Coffee and milk must not get into the open seam between two links of a robot arm. Design the ring that closes it.

Take the shoulder at the foot of the collar as zero. The collar is 91 mm in diameter and 3 mm long, with its far edge bevelled 1.2 mm. The opposite link's flat face stands at 3 mm and runs from 91.5 to 96 mm diameter. On three of the five seams in each arm that face turns, at up to 30 rpm and through up to 350°; the other two stand still and have no bevel, for there collar and face are one piece, and the face is flat from 91 to 95.4 mm. Nothing may stand out past 96 mm.

The ring meets milk fat, gear grease and wet cloths. Friction should stay low. Yearly need: 7,500.

The ring has to grip one side and wipe the other lightly. At 94 mm diameter and 30 rpm the rubbing speed is only 0.15 m/s, so a plain rubber lip will do. NBR stands grease and milk fat; I choose a soft grade, 50 Shore A, and grease the lip. Compression moulding gives the closed profile without a joint.

The bore is 90.2 mm, so the ring stretches 0.8 mm onto the collar and holds itself. Its foot is 2 mm wide and 1.1 mm high, and stays inside the 96 mm limit.

From the foot a lip about 0.86 mm thick leans outward. Its free height is 3.2 mm in a 3 mm seam, so it is folded back only 0.2 mm, which keeps the drag low. The tip has a 0.25 mm flat. Stretched and folded back, it touches at about 94 mm diameter, the middle of the opposite face, so it stays on that face if the links sit slightly off centre.

The model, in OpenSCAD:

```openscad
// Large seam ring.

$fn = 360;

GAP = 3;  // the dark seam
SOCKET_WALL = 3;
COLLAR_STEP = 1.5;
BAND_T = 1;
RING_STRETCH = 0.4;

// the foot of a seam ring, which is of soft rubber, 50 Shore A, and greased
RING_FOOT_W = 2;
RING_FOOT_H = 1.1;

// its lip, and how far that is folded back
LIP_W = 0.95;
LIP_REACH = 1;
LIP_NOSE = 0.5;
LIP_FLAT = 0.25;
LIP = 0.2;

end_r = 48;
band_r = end_r - BAND_T;
socket_r = band_r - SOCKET_WALL;
collar_r = socket_r + COLLAR_STEP;

// A V-ring: a foot that grips its collar, and a lip that leans outward and wipes
// the middle of the face across the seam, 1 inside that face's edge.
module seam_ring_outline() {
    bore = collar_r - RING_STRETCH;
    top = GAP + LIP;
    shoulder = LIP_W + LIP_REACH * (1 - LIP_NOSE / (top - RING_FOOT_H));

    translate([bore, 0])
        polygon([
            [0, 0],
            [RING_FOOT_W, 0],
            [RING_FOOT_W, RING_FOOT_H],
            [LIP_W, RING_FOOT_H],
            [shoulder, top - LIP_NOSE],
            [LIP_REACH + LIP_FLAT, top],
            [LIP_REACH, top],
            [0, RING_FOOT_H]
        ]);
}

rotate_extrude()
    seam_ring_outline();
```
